The front beam of a switchgear truck is locked to its cubicle by a sliding bolt at each end. This part closes the end of the beam and guides the bolt there.

Datum: y from the beam's front face, z from its mid-height.

- Beam: a steel channel, open to the rear, 41 mm high and 30 mm deep, of 3 mm sheet with 6 mm outside bend radii.
- Bolt: 8 mm thick in y and 20 mm high, centred on y = 14, z = 0. It stands 18 mm out of the channel and is drawn in by 17 mm.
- Room: 4 mm between the channel's end and the cubicle's side face.
- Load: a crank forced against a lock puts 6.7 kN on two bolts. With the leverage of the bolt's tip, 3.5 kN reaches this part, forward or backward.
- Indoors; 1,600 a year.

A flat plate does both jobs. It is laser cut from 3 mm S235, welded to the end of the channel and zinc plated with it. Of the 4 mm to the cubicle's side, 1 mm stays free.

The outline, 30 x 41 mm, is that of the channel, so web and both flanges can be welded to it and take the bolt's force. Its corners are rounded by 5 mm.

The window is 8.4 x 20.4 mm, which gives the bolt 0.2 mm all round. With the bolt drawn in by 17 mm, its tip lies 2 mm behind the outer face and is still inside the plate, so it finds its way out again.

The narrowest strip is the 9.8 mm in front of the window. Taken as held at both ends, it bends with 3.5 kN x 20.4 mm / 12 = 6 N m. Over 3 x 9.8² / 6 = 48 mm³ that is 124 MPa, about half the yield of S235.

The part in build123d (millimetres):

```python
"""Beam end."""

import math
from build123d import *

RIGHT = (1, 0, 0)
BACK = (0, 1, 0)
UP = (0, 0, 1)
TONGUE_Y, TONGUE_T, TONGUE_H = 10, 8, 20
TRUCK_T = 3
TRUCK_FRONT = 30


def corner(before, here, after):
    """Start, middle and end of the arc that rounds a corner (u, v, radius)."""
    a, b, c = (Vector(*p[:2]) for p in (before, here, after))
    back, on = (a - b).normalized(), (c - b).normalized()
    half = math.radians(back.get_angle(on)) / 2
    reach = here[2] / math.tan(half)
    return [b + back * reach, b + (back + on).normalized() * (here[2] / math.sin(half) - here[2]), b + on * reach]


def outline(*points):
    """A closed outline; a third number rounds that corner."""
    corners = [corner(points[k - 1], p, points[(k + 1) % len(points)]) if len(p) > 2 and p[2] else [Vector(*p[:2])] for k, p in enumerate(points)]
    with BuildSketch() as sketch:
        with BuildLine():
            for here, following in zip(corners, corners[1:] + corners[:1]):
                if len(here) == 3:
                    ThreePointArc(*here)
                if (following[0] - here[-1]).length > 1e-6:
                    Line(here[-1], following[0])
        make_face()
    return sketch.sketch


def rect(u0, u1, v0, v1, r=0):
    return outline((u0, v0, r), (u1, v0, r), (u1, v1, r), (u0, v1, r))


def window(centre, wide, high, r=0):
    return rect(centre[0] - wide / 2, centre[0] + wide / 2, centre[1] - high / 2, centre[1] + high / 2, r)


SKETCH_PLANES = {"X": (Plane.YZ, RIGHT), "Y": (Plane.XZ, BACK), "Z": (Plane.XY, UP)}


def pad(axis, sketch, start, end, mode=Mode.ADD):
    plane, way = SKETCH_PLANES[axis]
    extrude(Pos(Vector(way) * min(start, end)) * (plane * sketch), abs(end - start), dir=way, mode=mode)


def cut(axis, sketch, start, end):
    pad(axis, sketch, start, end, Mode.SUBTRACT)


with BuildPart() as plate:
    pad("X", rect(0, TRUCK_FRONT, -20.5, 20.5, 5), -TRUCK_T / 2, TRUCK_T / 2)
    cut("X", window((TONGUE_Y + TONGUE_T / 2, 0), TONGUE_T + 0.4, TONGUE_H + 0.4), -TRUCK_T, TRUCK_T)

result = plate.part
```
